Several pairs of parallel plates in a robot's tape laying head must be held at a fixed distance. One spacer design is to serve all of them.

- The facing sides of each pair are 80 mm apart.
- An M8 screw comes through each plate, square to it, on the spacer's axis. It reaches up to 18 mm past the plate's inner face.
- Worst load: 380 N sideways, from one plate to the other. Assume that one spacer takes all of it.
- The spacers sit among cables and tape, so no sharp edges.
- Seven go into each head: 210 a year.

A round bar with a thread in each end is all that this needs. It is cut from 20 mm bright 6061-T6 bar, so only the ends are machined: faced to 80 mm, chamfered 0.5 mm and tapped M8.

The threads are 20 mm deep, 2 mm more than the longest screw reaches, so no screw can bottom before it clamps its plate. About 30 mm of solid bar stays between the two drilled holes.

With both ends clamped, 380 N sideways bends the bar with 380 × 40 = 15,200 N mm at each plate. Over the tapped end's section modulus of 765 mm³ that is 20 MPa. The 20 mm face also gives each plate a broad, square seat round its 8 mm screw, which keeps the pair parallel.

The model, in CadQuery:

```python
"""Tie bar."""

import cadquery as cq

LEAD_IN = 0.5
PITCH = {3: 0.5, 4: 0.7, 5: 0.8, 6: 1, 8: 1.25, 10: 1.5, 12: 1.75, 14: 1.5, 16: 2}  # coarse threads, except M14, which is fine
TAP_DRILL = {3: 2.5, 4: 3.3, 5: 4.2, 6: 5, 8: 6.8, 10: 8.5, 12: 10.2, 14: 12.5, 16: 14}
TRACK = 80

d = 20
m = 8
long = TRACK

bar = cq.Workplane("XY").circle(d / 2).extrude(long).faces("<Z or >Z").edges().chamfer(LEAD_IN)
for end in ("<Z", ">Z"):
    bar = bar.faces(end).workplane().cboreHole(TAP_DRILL[m], m, 2.5 * m, depth=2.5 * m + 3 * PITCH[m])

result = bar
```
